Please design the vertical shaft that drives an engine's hydraulic governor from a pair of mitre gears.

All heights are from the point where the two gear axes cross.
- The driven gear has an 18 bore and a 5 mm cross hole for a spring pin at 37. Its hub ends at 41.8.
- Two sintered bronze bushes of 18 bore stand in the housing, from 42 to 64 and from 245.5 to 267.5.
- The governor's rotor begins at 274.5. It has a slot 8.1 wide and 13 deep, and rests on the shaft's end.

The shaft must not drop into the gears: hold it up to within a few tenths. It turns at 2700 rpm in oil and carries 2 N m at most. 150 a year.

At 2 N m even the shaft's thinnest section sees less than 10 MPa, so fits and wear decide it. I use 42CrMo4 bright bar, faced and grooved on a lathe and ground to 17.92. That gives 0.08 of running clearance in the bushes.

A groove just above the upper bush, at 267.5, takes a standard 18 mm circlip. The shaft hangs on it, so its weight stays off the gear teeth. Upward, the gear's hub meets the lower bush after 0.3: the 0.2 between them as drawn, and the circlip's 0.1 of play in its groove. The circlip fits in the 7 mm below the governor.

The top 14 mm are milled to a tang 8 thick, which slips into the governor's slot and lets it lift off. A 5 mm cross hole at 37 takes the gear's pin. The lower end stops at 25, clear of the other gear's axis, and is bevelled for assembly.

The part in build123d (millimetres):

```python
"""Upright shaft."""

from dataclasses import dataclass
from math import cos, radians, sin
from build123d import *

X, Y, Z = (1, 0, 0), (0, 1, 0), (0, 0, 1)
ADD = Mode.ADD
CUT = Mode.SUBTRACT
O = (0, 0)
RUN = 0.08


def polar(r, angle, centre=O):
    return centre[0] + r * cos(radians(angle)), centre[1] + r * sin(radians(angle))


def grid(us, vs):
    return [(u, v) for u in us for v in vs]


def about(middle, half):
    return middle - half, middle + half


MODULE = 3
CRANK_TEETH = 48
CAM_TEETH = 96
PINION_TEETH = 32
CAM_ANGLE = 127
MAGNETO_ANGLE = 180
CAM = polar(MODULE * (CRANK_TEETH + CAM_TEETH) / 2, CAM_ANGLE)
MAGNETO = polar(MODULE * (CAM_TEETH + PINION_TEETH) / 2, MAGNETO_ANGLE, CAM)
MITRE_PIN_AT = 37
CROSS_PIN_D = 5
UPRIGHT_D = 18
TANG_T = 8
TANG_L = 14
GOVERNOR_Z = 440


def station(axis, at):
    return {X: Plane.YZ.offset(at), Y: Plane.XZ.offset(-at), Z: Plane.XY.offset(at)}[axis]


def point(axis, at, centre):
    u, v = centre
    return (at, u, v) if axis[0] else (u, at, v) if axis[1] else (u, v, at)


def outline(corners):
    """A sketch through corners (u, v) or (u, v, radius)."""
    face = Face(Wire.make_polygon([c[:2] for c in corners]))
    for u, v, radius in (c for c in corners if len(c) > 2 and c[2]):
        face = face.fillet_2d(radius, [face.vertices().sort_by_distance((u, v, 0))[0]])
    return face if face.normal_at().Z > 0 else -face


def rect(us, vs, r=0):
    return outline([(us[0], vs[0], r), (us[1], vs[0], r), (us[1], vs[1], r), (us[0], vs[1], r)])


def around(sketch, count, start=0):
    return [Rot(0, 0, start + 360 * k / count) * sketch for k in range(count)]


def pad(axis, span, *sketches, mode=ADD):
    """Extrudes the sketches along the axis over one span (from, to), or over each of a list."""
    spans = span if isinstance(span, list) else [span]
    extrude([station(axis, min(s)) * face for s in spans for sketch in sketches for face in sketch.faces()], abs(spans[0][1] - spans[0][0]), dir=axis, mode=mode)


def pocket(axis, span, *sketches):
    pad(axis, span, *sketches, mode=CUT)


def turn(axis, profile, *centres, mode=ADD, arc=360):
    """Revolves a profile of (radius, place along the axis[, corner radius]) about each centre."""
    out = Vector(Y if axis == X else X)
    with BuildPart(mode=Mode.PRIVATE) as turned:
        revolve(Plane((0, 0, 0), x_dir=out, z_dir=out.cross(Vector(axis))) * (outline(profile) if isinstance(profile, list) else profile), Axis((0, 0, 0), axis), arc)
    with Locations([point(axis, 0, centre) for centre in centres or [O]]):
        add(turned.part, mode=mode)


@dataclass
class Holes:
    """Round holes of one size, each a line from mouth to floor. They are drilled, fitted (reamed or bored), sunk (with a flat floor) or tapped."""
    d: float
    lines: list
    how: str = "drilled"
    pitch: float = 0


def drilled(axis, span, d, *centres, how="drilled", pitch=0):
    return Holes(d, [(point(axis, span[0], c), point(axis, span[1], c)) for c in centres or [O]], how, pitch)


def machine(table):
    lines = [(h.d, Vector(mouth), Vector(floor)) for h in table.values() for mouth, floor in h.lines]
    add([Solid.make_cylinder(d / 2, (floor - mouth).length, Plane(mouth, z_dir=floor - mouth)) for d, mouth, floor in lines], mode=CUT)


UPRIGHT_L = GOVERNOR_Z - MAGNETO[1]
UPRIGHT_HOLES = {"pin hole": drilled(X, (UPRIGHT_D / 2, -UPRIGHT_D / 2), CROSS_PIN_D, (0, MITRE_PIN_AT))}
TANG_Z, UPRIGHT_R = (UPRIGHT_L + 6, UPRIGHT_L + 6 + TANG_L), (UPRIGHT_D - RUN) / 2
UPRIGHT_GROOVE, UPRIGHT_GROOVE_D = (UPRIGHT_L, UPRIGHT_L + 1.3), 17  # for a circlip DIN 471 18 x 1.2
UPRIGHT = [(0, 25), (UPRIGHT_R - 1, 25), (UPRIGHT_R, 26), (UPRIGHT_R, UPRIGHT_GROOVE[0]), *grid([UPRIGHT_GROOVE_D / 2], UPRIGHT_GROOVE), (UPRIGHT_R, UPRIGHT_GROOVE[1]), (UPRIGHT_R, TANG_Z[1]), (0, TANG_Z[1])]

with BuildPart() as p:
    turn(Z, UPRIGHT)
    pocket(Z, TANG_Z, *around(rect(about(0, UPRIGHT_D), (TANG_T / 2, UPRIGHT_D)), 2))
    machine(UPRIGHT_HOLES)

result = p.part
```
